The fixed core of a small brushless motor carries the stator outside and two bearings inside. Heights are from the arm that it stands on. Four M3 screws come up through the arm on a 16 mm circle. The stator has an 11.04 mm bore, its core occupies 9 to 17 mm, and it is bonded on. Its winding hangs down to 7.4 mm, and comes in to 6.6 mm radius below the core. The bearings are 9 mm outside and 4 mm wide, at 3 to 7 and 13 to 17 mm, and a spring load of up to 43 N pushes their inner rings towards each other. Below the lower one, an 8 mm washer and a screw head need room. The rotor turns from 7.2 mm upward, beyond 11.7 mm radius, and cooling air must get in beneath it. Thrust is 14 N upward and torque 0.15 N·m. We make 1,600 a year.

Both bearings and the stator must share one axis, because the rotor runs close to the stator. Turning gives that, in aluminium 7075-T6, which is light and takes M3 threads.

The tube is 11 mm outside, and a 12.6 mm hub below it forms the shoulder on which the stator sits at 9 mm. Inside, an 8 mm bore between the bearing seats leaves a shoulder for each outer ring, so the spring load closes on solid metal.

The seats are 4 to 19 µm under 9 mm. The bearings may be up to 8 µm under it too, so the fit runs from 4 µm loose to 19 µm tight: most press in, and the spring load holds a loose one on its shoulder. The wall round the upper seat is only 1 mm, so a heavier fit is unwise. The lower seat runs on down to the arm, which leaves 3 mm for the washer and screw.

The flange is milled to a cross, 4 mm high with lugs 6 mm wide, and tapped through. Air enters between the lugs. At 8 mm radius, 0.15 N·m puts under 5 N on each screw.

The model, in CadQuery:

```python
"""Motor base."""

import math

import cadquery as cq

EDGE = 0.2
LEAD_IN = 0.3
MOTOR_CIRCLES = (16, 19)  # M3 motor patterns
FLANGE_H, LUG_W, HUB_D, TUBE_D, BEARING_STOP_D = 4, 6, 12.6, 11, 8
BEARING_OD = 9
BEARING_W = 4
BEARING_SEAT_D = BEARING_OD - 0.01
LOWER_BEARING, UPPER_BEARING = 3, 13
TUBE_TOP = UPPER_BEARING + BEARING_W
STATOR_Z = 9


def turned(points):
    """A turned piece, from (radius, height) corners, revolved about Z."""
    return cq.Workplane("XZ").polyline(points).close().revolve(360, (0, 0), (0, 1))


def lug_pair(angle):
    """Two opposite motor lugs, as one slot across the centre."""
    return cq.Workplane("XY").slot2D(MOTOR_CIRCLES[0] + LUG_W, LUG_W, angle).extrude(FLANGE_H)


base = (
    cq.Workplane("XY")
    .circle(HUB_D / 2 + EDGE)
    .extrude(FLANGE_H)
    .union(lug_pair(45))
    .union(lug_pair(135))
)
base = (
    base.edges("|Z")
    .filter(lambda e: abs(math.hypot(e.Center().x, e.Center().y) - HUB_D / 2 - EDGE) < 0.01 and abs(e.Center().y) > 0.01)
    .fillet(2)
)
base = base.union(turned([(0, FLANGE_H), (HUB_D / 2, FLANGE_H), (HUB_D / 2, STATOR_Z), (TUBE_D / 2, STATOR_Z), (TUBE_D / 2, TUBE_TOP - EDGE), (TUBE_D / 2 - EDGE, TUBE_TOP), (0, TUBE_TOP)]))
seat, stop, lower_stop = BEARING_SEAT_D / 2, BEARING_STOP_D / 2, LOWER_BEARING + BEARING_W
base = base.cut(turned([(0, 0), (seat + LEAD_IN, 0), (seat, LEAD_IN), (seat, lower_stop), (stop, lower_stop), (stop, UPPER_BEARING), (seat, UPPER_BEARING),
                        (seat, TUBE_TOP - LEAD_IN), (seat + LEAD_IN, TUBE_TOP), (0, TUBE_TOP)]))
base = (
    base.copyWorkplane(cq.Workplane("XY", origin=(0, 0, FLANGE_H)))
    .polarArray(MOTOR_CIRCLES[0] / 2, 45, 360, 4)
    .hole(3, FLANGE_H)  # M3 on the 16 mm motor pattern
)

result = base
```
